Our robot's eyes are an ultrasonic module, which has to sit behind a sheet-metal face. Design what holds it there.

Datum: the face's back surface, midway between the eyes. The face is 2 mm thick and has a slot 44 × 22 mm round the datum. Two M3 screws come through it from the front, 8 mm to either side and 32.5 mm below. Midway between them the face has an 8 mm hole, and a 3.7 mm hole 8 mm above that. Folded ears stand 60 mm apart, with a 2 mm inside bend.

The module's board is 50 × 25 × 1.6 mm, with holes at ±22 and ±9.6 mm. Two cans, 16 mm across and 22 mm apart, stand 12 mm forward from it and should end 2 mm in front of the face. A socket 5.2 mm high sits on the board's front, from 9.5 mm below centre, and its plug comes from below.

The module weighs about 10 g. We build 2,000 robots a year.

The cans fix the depth: to end 2 mm in front of a 2 mm face, the board must stand 8 mm behind the datum. A 3 mm plate with four 5 mm posts reaches that height. Posts, pilot holes and outline come out of one ABS moulding with a straight draw.

The plate is 56 mm wide, so it lies flat between the ears' bends. It repeats the face's 44 × 22 mm slot, which leaves the cans 3 mm all round. The posts stand about 1 mm clear of it. Their pilot holes take 2.2 mm thread-forming screws and stop 1.8 mm from the front.

A 25 mm wide tab runs down to the two face screws, with 3.3 mm holes. An 8 mm wide slot between these keeps the face's 8 mm hole and the small one above it open. Nuts go on from behind.

The socket would reach 2.8 mm from the datum, 0.2 mm into the plate. A relief 11 mm wide and 0.8 mm deep gives it 0.6 mm of air. The relief runs on down to 28 mm below centre, for the plug's way in.

The model, in build123d:

```python
"""Sensor bracket."""

import math
from build123d import *

GRID = 8
M3_CLEAR = 3.3
SMALL_PILOT = 1.75
MOUTH_Z = 32
EYE_Z = 64.5
WINDOW_W, WINDOW_H = 44, 22
BRACKET_W, BRACKET_TOP, BRACKET_BOTTOM, BRACKET_T, BRACKET_R = 56, 16.5, -19, 3, 4
BRACKET_TAB_W, BRACKET_TAB_END, BRACKET_SLOT_W = 25, -41, 8
POST_D, POST_H, POST_X, POST_Y = 5, 8, 22, 9.6
RELIEF_W, RELIEF_DEPTH, RELIEF_END = 11, 0.8, -28
UP = (Align.CENTER, Align.CENTER, Align.MIN)
DOWN = (Align.CENTER, Align.CENTER, Align.MAX)
CUT = Mode.SUBTRACT
SIDES = (1, -1)


def corners(sketch, *points):
    return [v for v in sketch.vertices() if any(math.hypot(abs(v.X) - x, v.Y - y) < 0.01 for x, y in points)]


POSTS = [(i * POST_X, j * POST_Y) for i in SIDES for j in SIDES]
BRACKET_HOLES = [(s * GRID, MOUTH_Z - EYE_Z) for s in SIDES]

with BuildPart() as bracket:
    with BuildSketch() as plate:
        with Locations((0, BRACKET_TOP)):
            RectangleRounded(BRACKET_W, BRACKET_TOP - BRACKET_BOTTOM, BRACKET_R, align=(Align.CENTER, Align.MAX))
        Rectangle(BRACKET_TAB_W, -BRACKET_TAB_END, align=(Align.CENTER, Align.MAX))
        fillet(corners(plate, (BRACKET_TAB_W / 2, BRACKET_TAB_END)), GRID)
        fillet(corners(plate, (BRACKET_TAB_W / 2, BRACKET_BOTTOM)), 2)
        SlotOverall(WINDOW_W, WINDOW_H, mode=CUT)
        with Locations((0, MOUTH_Z - EYE_Z + GRID / 2)):
            SlotCenterToCenter(GRID, BRACKET_SLOT_W, rotation=90, mode=CUT)
        with Locations(*BRACKET_HOLES):
            Circle(M3_CLEAR / 2, mode=CUT)
    extrude(amount=BRACKET_T)
    with Locations((0, 0, BRACKET_T)):
        Box(RELIEF_W, -RELIEF_END, RELIEF_DEPTH, align=(Align.CENTER, Align.MAX, Align.MAX), mode=CUT)
    with Locations(*[(x, y, BRACKET_T) for x, y in POSTS]):
        Cone(POST_D / 2 + 0.1, POST_D / 2, POST_H - BRACKET_T, align=UP)
    with Locations(*[(x, y, POST_H) for x, y in POSTS]):
        Cone(SMALL_PILOT / 2 - 0.04, SMALL_PILOT / 2 + 0.04, POST_H - 1.8, align=DOWN, mode=CUT)

result = bracket.part
```
